- Guides the lower end of a robot's lift screw and carries the lift's two lower bumpers.
- Datum: screw axis, z 0 on the column's floor, y to the rear.
- Column, aluminium: a slot 80 mm wide in its rear wall, open to the rear. The wall's rear face is at y 46, with M6 threads at x ±50, z 12. The floor runs on behind it.
- Bearing 15 x 32 x 9, fixed on the screw, z 12 to 21. The steel screw is held axially 584 mm higher up; 5 to 30 °C.
- Bumpers 20 mm across stand at x ±24, y 34, z 21, on M5 studs 8 long.
- Guide blocks pass outside x ±62. The nut's screw heads come down to z 22.
- Runaway: 12 J with the drive pushing 2.5 kN, stopped in 6.2 mm. That is 4.4 kN on average and about 8.9 kN at the peak, if the bumpers act as linear springs.
- 400 a year.

The blow on the bumpers shapes this part. One M6 in each ear holds only about 7 kN x 0.15 = 1 kN by friction, so the bracket would slip down the wall. Two feet, 20 x 8 mm each, therefore stand on the column's floor and take 8,900 / (2 x 20 x 8) = 28 MPa. The bumpers stand 18 mm in front of the feet, and the tipping that follows loads the screws; that needs a crash test.

The body is 78 mm wide, so it slides through the slot from behind. Its 10 mm ears lie on the wall's rear face, and round reliefs in the corners let them lie flat.

The bearing's seat is 10 mm deep for a 9 mm ring, open above and without a clamp. Over 25 K, column and screw differ by 12 x 10⁻⁶ x 584 x 25 = 0.18 mm, and the ring can follow.

It is milled from 6061-T6, with ears and bearing seat cut in one set-up so that the screw stands true to the wall.

The part in OpenSCAD (millimetres):

```openscad
// Foot bracket. The origin lies 112 behind the screw's axis and 3 above the column's floor.
// FLOOR_Z and FOOT_BRACKET_Z count from the robot's underside, 28 below that floor.

$fn = 96;

eps = 0.01;
SIDES = [-1, 1];
PITCH_M5 = 0.8;
CLEAR_M6 = 6.6;
LEAD_IN = 0.5;

SEAT_Y = -66;
FLOOR_Z = [14, 28];
BRACKET_RELIEF_R = 6.5;
SCREW_Y = -112;
BEARING_D = 32;
BEARING_W = 9;
BEARING_SHOULDER = 27;
BEARING_FLOAT = 1;
BRACKET_X = 39;
BRACKET_FRONT = -142;
EAR_X = 59;
EAR_T = 10;
EAR_HOLE_X = 50;
FOOT_BRACKET_Z = [31, 49];
FOOT_EAR_HOLES = [for (side = SIDES) [side * EAR_HOLE_X, 9]];
BUMPERS = [for (side = SIDES) [side * 24, -78]];

height = FOOT_BRACKET_Z[1] - FOOT_BRACKET_Z[0];

function unit(v) = v / norm(v);

// The points of a corner c between its neighbours p and n, rounded by r.
function rounded(p, c, n, r) =
    r == 0 ? [c] :
    let (
        a = unit(p - c),
        b = unit(n - c),
        half = acos(a * b) / 2,
        centre = c + unit(a + b) * r / sin(half),
        from = c + a * r / tan(half) - centre,
        start = atan2(from.y, from.x),
        turn = (a.y * b.x - a.x * b.y > 0 ? 1 : -1) * (180 - 2 * half),
        steps = ceil($fn * abs(turn) / 360)
    )
    [for (i = [0 : steps]) centre + r * [cos(start + turn * i / steps), sin(start + turn * i / steps)]];

// A polygon through [u, v, radius].
module outline(corners) {
    count = len(corners);
    points = [for (c = corners) [c[0], c[1]]];
    polygon([
        for (i = [0 : count - 1])
            each rounded(points[(i + count - 1) % count], points[i], points[(i + 1) % count], corners[i][2])
    ]);
}

// An outline from its right half.
module symmetric(corners) {
    outline([
        each corners,
        for (i = [len(corners) - 1 : -1 : 0]) [-corners[i][0], corners[i][1], corners[i][2]]
    ]);
}

// A hole down from the top face.
module drill(point, diameter, depth) {
    translate([point.x, point.y, height - depth])
        cylinder(d = diameter, h = depth + eps);
}

// Blind threads, with the core drilled three pitches deeper.
module tap(point, size, pitch, depth) {
    drill(point, size, depth);
    drill(point, size - pitch, depth + 3 * pitch);
}

// A bore that fits, with its lead-in.
module seat(point, diameter, depth) {
    drill(point, diameter, depth);
    translate([point.x, point.y, height - LEAD_IN])
        cylinder(r1 = diameter / 2, r2 = diameter / 2 + LEAD_IN + eps, h = LEAD_IN + eps);
}

// Let the cutter run out of the corners, so that a face at y is flat from x outward.
module reliefs(x, y, radius) {
    for (side = SIDES)
        hull()
            for (u = [x, x + 2 * radius])
                translate([side * u, y - radius])
                    circle(radius);
}

// Reaches forward through the column's slot; its ears lie on the wall's rear face.
module bracket_plan() {
    back = SEAT_Y + EAR_T;
    difference() {
        symmetric([
            [BRACKET_X, BRACKET_FRONT, 5],
            [BRACKET_X, SEAT_Y, 0],
            [EAR_X, SEAT_Y, 0],
            [EAR_X, back, 2],
            [BRACKET_X - 3, back, 4],
            [16, SEAT_Y - 2, 10]
        ]);
        reliefs(BRACKET_X, SEAT_Y, BRACKET_RELIEF_R);
    }
}

// Two feet pass a blow on the bumpers to the column's floor.
module feet() {
    bottom = FLOOR_Z[1] - FOOT_BRACKET_Z[0];
    translate([0, 0, bottom])
        linear_extrude(eps - bottom)
            intersection() {
                bracket_plan();
                for (side = SIDES)
                    translate([side * 1.5 * EAR_X + side * (BRACKET_X - EAR_X / 1) / 2 + side * EAR_X / 2 - side * EAR_X / 2, 0])
                        translate([-(1.5 * EAR_X + (BRACKET_X - EAR_X) / 2 - BRACKET_X), SEAT_Y + 2])
                            square([2 * (1.5 * EAR_X + (BRACKET_X - EAR_X) / 2 - BRACKET_X), -SEAT_Y - 2]);
            }
}

difference() {
    union() {
        linear_extrude(height)
            bracket_plan();
        feet();
    }
    seat([0, SCREW_Y], BEARING_D, BEARING_W + BEARING_FLOAT);  // the outer ring floats
    drill([0, SCREW_Y], BEARING_SHOULDER, height + eps);
    for (hole = FOOT_EAR_HOLES)
        translate([hole[0], SEAT_Y - eps, hole[1]])
            rotate([-90, 0, 0])
                cylinder(d = CLEAR_M6, h = EAR_T + 2 * eps);
    for (bumper = BUMPERS)
        tap(bumper, 5, PITCH_M5, 10);
}
```
